A tilting suspension beam needs an end stop in both directions. The post that carries the stops is yours.

It stands between two plates of the frame, 156 mm apart, each with a 6.6 mm hole on the post's axis. All heights are from the lower plate's top face. The stops are two bought hollow rubber buffers, 12 bore, 26 outside, 22 long. One rests on the lower plate. The other must have its lower face 80.5 mm up. The beam moves between them and has a 20 mm hole, through which the post is let down from above during assembly, with the upper buffer already on it.

The beam presses a buffer with up to 200 N, or 400 N in a knock. Dry indoor use. Two go into each robot, so 4,000 a year.

I turn the post from 6061-T6 bar in one piece, which needs no coating indoors.

The lower part is 12 mm thick, to fit the buffers' bore and to pass the beam's 20 mm hole with 4 mm all round. The upper buffer needs something to push against. Its lower face is at 80.5 and it is 22 long, so a shoulder follows at 102.5, and from there the post is 18 mm thick. The shoulder's ring has 141 mm², so a 400 N knock presses the rubber with 2.8 MPa. Both buffers go on from the foot: the upper one first, the lower one once the post is through the beam.

The post also ties the plates together. Each end has an M6 thread, 14 mm deep, more than twice the screw's diameter, as aluminium wants. Half-millimetre chamfers lead the buffers on and keep the ends flat on the plates.

The part in CadQuery (millimetres):

```python
"""Bump post."""

import math
import cadquery as cq

PLATE = 4
CHASSIS_Z = 36
DECK_Z = 196
BUMP_POST_D = 12
BUMP_TOP_D = 18
BUMP_RUN = 102.5
THREAD_DEPTH, DRILL_DEPTH, LEAD_IN = 14, 18, 0.5  # blind tapped holes
CHASSIS_TOP = CHASSIS_Z + PLATE
POST_L = DECK_Z - CHASSIS_TOP


def tan(degrees):
    return math.tan(math.radians(degrees))


def turned(points):
    """A profile in radius and z, revolved about z."""
    return cq.Workplane("XZ").polyline(points).close().revolve(360, (0, 0), (0, 1))


def tapped_ends(post, length, d, core):
    tip = DRILL_DEPTH + core / 2 / tan(59)
    hole = turned([(0, 0), (d / 2, 0), (d / 2, THREAD_DEPTH), (core / 2, THREAD_DEPTH), (core / 2, DRILL_DEPTH), (0, tip)])
    return post.cut(hole).cut(hole.mirror("XY").translate((0, 0, length)))


def make_bump_post():
    r, big, c = BUMP_POST_D / 2, BUMP_TOP_D / 2, LEAD_IN
    post = turned([(0, 0), (r - c, 0), (r, c), (r, BUMP_RUN), (big, BUMP_RUN), (big, POST_L - c), (big - c, POST_L), (0, POST_L)])
    return tapped_ends(post, POST_L, 6, 5)


result = make_bump_post()
```
